- First index-finger link of a cable-closed prosthetic hand. Datum: base hinge axis; heights count toward the palm side.
- Base hinge: slants 1°, further out on the thumb side. Palm's peg: 3.2 mm across, 5.8 long, 1.3 mm coned ends. Palm flank 55°; travel 90°.
- Outer hinge: square, 26 mm out. Mating socket: 3.5 mm across, 5.8 long. Flank 45°; travel 90°.
- Elastic strips beside the pegs, centred at height −1: base 5.7 × 2 mm, outer 5.2 × 1.9. Heads: 5 to 7.5 mm from the axis, projecting 1.2 mm forward, 1.6 back; barbs behind their inner ends, 0.6 × 1.5 mm. The outer pair must be replaceable from the side.
- Cord: 1 mm, up to 125 N, bent no tighter than 3 mm radius; base lever at least 2.5 mm when straight. Its mouths in the neighbours' flanks: 4.8 mm from the base axis in the palm, 3.7 mm from the outer axis in the next link.
- Must not fold backward. Palm and next link have stop lips that reach height −6; a bead stops the cord in the palm when the finger is straight.
- Hand's back: height −8. Middle finger: 12 mm from the centreline.
- Sweat, rinsing; 100 a year.

At 100 a year, a link with a curved cord channel and undercut slots suits powder printing in PA12, which needs no tool.

Each flank gets the slope that leaves 90° of opening: 35° at the base (180 − 55 − 35) and 45° at the far end. The two flanks bulge and meet in one rounded ridge.

The base has a socket with 0.15 mm of play round the peg, and the far end a matching nose. A 125 N thrust on the nose's 3.2 mm cylindrical part gives 125 / (3.2 × 3.2) = 12 MPa.

The channel is 2.5 mm wide, so powder can be blown out, and its roof turns at 3 mm radius. Its base mouth stands 4.8 mm from the axis, which gives a lever of (4.8 + 4.25) cos 45° − 3.5 = 2.9 mm.

The strips' slots run out to both sides, so the outer strips can be changed without dismantling their hinge. Lips reaching 6 mm behind each axis meet the neighbour's when the finger is straight. They only push, and the strips in front of them stretch, so it is the cord, stopped by its bead in the palm, that keeps the finger from folding backward. A 10 N push 63 mm out puts 10 × 63 / (6 + 2.9) = 71 N in it at the base. With a slack or broken cord the finger gives way backward.

The model, in CadQuery:

```python
"""Index proximal."""

import math
import cadquery as cq

BACK_Y, BACK_R = -13, 2
PALM_T = 19.5
AXIS_DEPTH = 8  # from the back to the plane of the hinges
PALM_Y, AXIS_Y = BACK_Y + PALM_T, BACK_Y + AXIS_DEPTH
PALM_H = PALM_Y - AXIS_Y
RIDGE_R = 1
CREST_R = 5
FLANK_ROOT = (1.5, 1.45)  # (along, height) of the point from which each flank of a notch rises
LAND, KNUCKLE_LAND = 1, 0.5  # width of a back groove's bottom
GROOVE_DEPTH, GROOVE_BULGE, GROOVE_LIP = 2, 0.2, 0.4
LIP_H, LIP_GAP = AXIS_DEPTH - GROOVE_DEPTH, 0.04  # two lips form that bottom, so far behind the axis, and meet when the hinge is straight
NOSE_R = 1.6
NOSE_BEVEL = 1.3
NOSE_PLAY = 0.15
BLADE_L = 10
BLADE_ROOT_R = 0.5
BLADE_H = -BLADE_L / 10  # here a blade keeps its length while its hinge turns
KEY_L, KEY_FRONT, KEY_BACK, KEY_R = 2.5, 1.2, 1.6, 0.3  # a head's unequal shoulders let it in only the right way round
SADDLE_R = 4  # the round over which a blade bends
BARB = 0.6
BARB_L = 1.5
CHANNEL_D, MOUTH_BEVEL, MOUTH_RUN_OUT = 2.5, 0.4, 1.5
ROOF_R = 3
BEND_R = ROOF_R + CHANNEL_D / 2
MOUTH = 3.7  # from a hinge up the flank to its mouths
KNUCKLE_MOUTH = 4.8  # at the bases of index, middle finger and thumb they stand higher, for leverage
KNUCKLE_GROOVE = (4.5, 6.5)
KNUCKLE_NOTCH, KNUCKLE_SLOPES = 9.2, (55, 35)
PRINT_PLAY = 0.3
KNUCKLE_WEB_T, WIDE_WEB_T = 2, 1.9
FAR, OVERRUN = 80, 6  # how far a cut runs past the work


class Hinge:
    """The pairs are (toward the wrist, toward the tip). The two slopes leave the notch open by at least the hinge's travel."""

    def __init__(self, at, groove, notch, slopes, web_t, nose, mouth=MOUTH, skew=0, land=LAND):
        self.at = at  # along the digit
        self.groove = groove  # widths on the back
        self.notch = notch  # widths on the palm side
        self.slopes = slopes  # of the notch's flanks, at their root
        self.web_t = web_t
        self.nose = nose  # its width, between the two webs
        self.mouth = mouth
        self.land = land
        self.place = cq.Location((0, 0, at), (0, 1, 0), skew)


length = 70
height = 8.9  # of the ridge
hinges = (
    Hinge(0, KNUCKLE_GROOVE, (KNUCKLE_NOTCH, 12.8), KNUCKLE_SLOPES, KNUCKLE_WEB_T, 5.8, KNUCKLE_MOUTH, skew=-1, land=KNUCKLE_LAND),
    Hinge(26, (8, 4.5), (13.2, 12.5), (45, 45), WIDE_WEB_T, 5.8),
)
# rows of (along, left, right)
outline = ((-3, -12.8, 10.5), (1, -10.6, 9.8), (5, -9.2, 9), (11, -8.6, 8.3), (21, -8.6, 8.7), (31, -8.3, 8.6), (41, -7.8, 8), (51, -7.3, 7.4), (60, -6.4, 6.8), (66, -5.2, 5.6), (69, -2.9, 3.1))


def flank_circle(hinge, way):
    """(centre, radius) of a bulging flank: it leaves its root at the hinge's slope and reaches the height at the notch's width."""
    chord = cq.Vector(hinge.notch[way > 0], height) - cq.Vector(*FLANK_ROOT)
    turn = math.radians(hinge.slopes[way > 0])
    radius = chord.Length / (2 * math.sin(turn - math.atan2(chord.y, chord.x)))
    return cq.Vector(*FLANK_ROOT) + cq.Vector(math.sin(turn), -math.cos(turn)) * radius, radius


def over(centre, radius, start, end, way=1):
    """Three points of a circle's upper half."""
    return [(way * u, centre.y + math.sqrt(radius**2 - (u - centre.x) ** 2)) for u in (start, (start + end) / 2, end)]


def notch(hinge, way):
    """All that a flank takes from a link."""
    centre, radius = flank_circle(hinge, way)
    arc = over(centre, radius, LIP_GAP / 2, min(hinge.notch[way > 0] + OVERRUN, centre.x), way)
    cut = (
        cq.Workplane("ZY", origin=(FAR, 0, 0))
        .moveTo(*arc[0])
        .threePointArc(arc[1], arc[2])
        .lineTo(arc[2][0], FAR)
        .lineTo(-way * FAR / 2, FAR)
        .lineTo(-way * FAR / 2, -PALM_T)
        .lineTo(arc[0][0], -PALM_T)
        .close()
        .extrude(2 * FAR)
    )
    return cut.val().moved(hinge.place)


def groove(hinge, way):
    """One half of the groove on the back."""
    width = hinge.groove[way > 0]
    root, lip, edge = (way * hinge.land / 2, -LIP_H), (way * (width - GROOVE_LIP / 2), GROOVE_LIP - AXIS_DEPTH), (way * (width + GROOVE_LIP / 2), -AXIS_DEPTH - GROOVE_LIP)
    cut = (
        cq.Workplane("ZY", origin=(FAR, 0, 0))
        .moveTo(*root)
        .sagittaArc(lip, -way * GROOVE_BULGE)
        .lineTo(*edge)
        .lineTo(edge[0], -PALM_T)
        .lineTo(-way * NOSE_R, -PALM_T)
        .lineTo(-way * NOSE_R, -LIP_H)
        .close()
        .extrude(2 * FAR)
    )
    return cut.val().moved(hinge.place)


def web_seat(hinge, way, out, key_back, amount):
    """A web's slot: a lip behind the blade, the keyway for its head, and a saddle in front."""
    front, back, root = BLADE_H + hinge.web_t / 2, BLADE_H - hinge.web_t / 2, BLADE_L / 2
    points = [(-NOSE_R, back), (root, back), (root, back - key_back), (root + KEY_L, back - key_back), (root + KEY_L, front + KEY_FRONT),
              (root, front + KEY_FRONT), (root, front), (-LIP_GAP, front), (-LIP_GAP, front + root), (-NOSE_R, front + root)]
    points = [(way * u, h) for u, h in points]
    start = out * hinge.nose / 2
    seat = cq.Workplane("ZY", origin=(start, 0, 0)).polyline(points).close().extrude(-out * amount)
    for radius, numbers in ((BLADE_ROOT_R, (1, 6)), (KEY_R, (2, 3, 4, 5)), (SADDLE_R, (7,))):
        for i in numbers:
            u, h = points[i]
            corner = cq.selectors.NearestToPointSelector((start + out * amount / 2, h, u))
            seat = seat.edges("|X").edges(corner).fillet(radius)
    return seat


def web_seats(hinge, way):
    """The slots of a hinge's two webs, each with the recess for its barb. In a link they run right out to its sides, where the webs are pushed in."""
    seats = cq.Workplane()
    for out in (-1, 1):
        seats = seats.union(web_seat(hinge, way, out, KEY_BACK, FAR / 2))
        seats = seats.union(web_seat(hinge, way, out, KEY_BACK + BARB, BARB_L + PRINT_PLAY))
    return seats.val().moved(hinge.place)


def nose(hinge, play=0):
    """A roller on the hinge's axis; its cones locate the next link sideways. With play, it is that link's socket."""
    roller = (
        cq.Workplane("YZ", origin=(-hinge.nose / 2, 0, 0))
        .circle(NOSE_R + play)
        .extrude(hinge.nose)
        .edges("%CIRCLE")
        .chamfer(NOSE_BEVEL)
    )
    return roller.val().moved(hinge.place)


def mouth(hinge, way):
    """Where a channel opens in a flank: a place on the flank, looking into the notch."""
    centre, radius = flank_circle(hinge, way)
    turn = math.acos((hinge.mouth**2 + centre.Length**2 - radius**2) / (2 * hinge.mouth * centre.Length))
    angle = math.atan2(centre.y, centre.x) + turn
    point = cq.Vector(math.cos(angle), math.sin(angle)) * hinge.mouth
    plane = cq.Plane((0, point.y, way * point.x), (1, 0, 0), (0, point.y - centre.y, way * (point.x - centre.x)))
    return hinge.place * cq.Location(plane)


def ahead(place, distance):
    """The point so far in front of a mouth."""
    return cq.Vector(*(place * cq.Location((0, 0, distance))).toTuple()[0])


def bend_start(place):
    """The end of the channel's straight run. From there it turns up into the mouth, and a bent tendon lies on the round of its roof."""
    rise = ahead(place, 1).y - ahead(place, 0).y
    return ahead(place, -BEND_R * math.tan(math.asin(rise) / 2) - MOUTH_BEVEL / 2)


def channel(*points):
    path = cq.Wire.makePolygon(points).fillet(BEND_R)
    circle = cq.Wire.makeCircle(CHANNEL_D / 2, points[0], points[1] - points[0])
    return cq.Solid.sweep(circle, [], path)


def link_channel(mouths):
    first, last = (ahead(m, MOUTH_RUN_OUT) for m in mouths)
    bore = channel(first, *(bend_start(m) for m in mouths), last)
    bevel = cq.Solid.makeCone(CHANNEL_D / 2 - MOUTH_BEVEL, CHANNEL_D / 2 + 2 * MOUTH_BEVEL, 3 * MOUTH_BEVEL)
    return bore.fuse(*(bevel.moved(m * cq.Location((0, 0, -2 * MOUTH_BEVEL))) for m in mouths)).clean()


ends = ((hinges[0], 1), (hinges[1], -1))

left = [(x, s) for s, x, _ in outline]
right = [(x, s) for s, _, x in outline[::-1]]
link = (
    cq.Workplane("XZ", origin=(0, PALM_H, 0))
    .spline([*left, (0, length), *right])
    .close()
    .extrude(PALM_H + AXIS_DEPTH)
    .intersect(cq.Workplane().box(FAR, FAR, FAR).translate((0, 0, hinges[1].at + 1 - FAR / 2)))
)
link = link.faces("<Y").edges("not %LINE").fillet(BACK_R)

for hinge, way in ends:
    link = link.cut(notch(hinge, way))
link = link.edges(">Y").fillet(CREST_R)
link = link.faces("%EXTRUSION").edges().filter(lambda e: e.Center().y > 0).fillet(RIDGE_R)

link = link.cut(link_channel([mouth(hinge, way) for hinge, way in ends]))

for hinge, way in ends:
    link = link.cut(groove(hinge, way)).cut(web_seats(hinge, way))
link = link.cut(nose(hinges[0], NOSE_PLAY)).union(nose(hinges[1]))

result = link
```
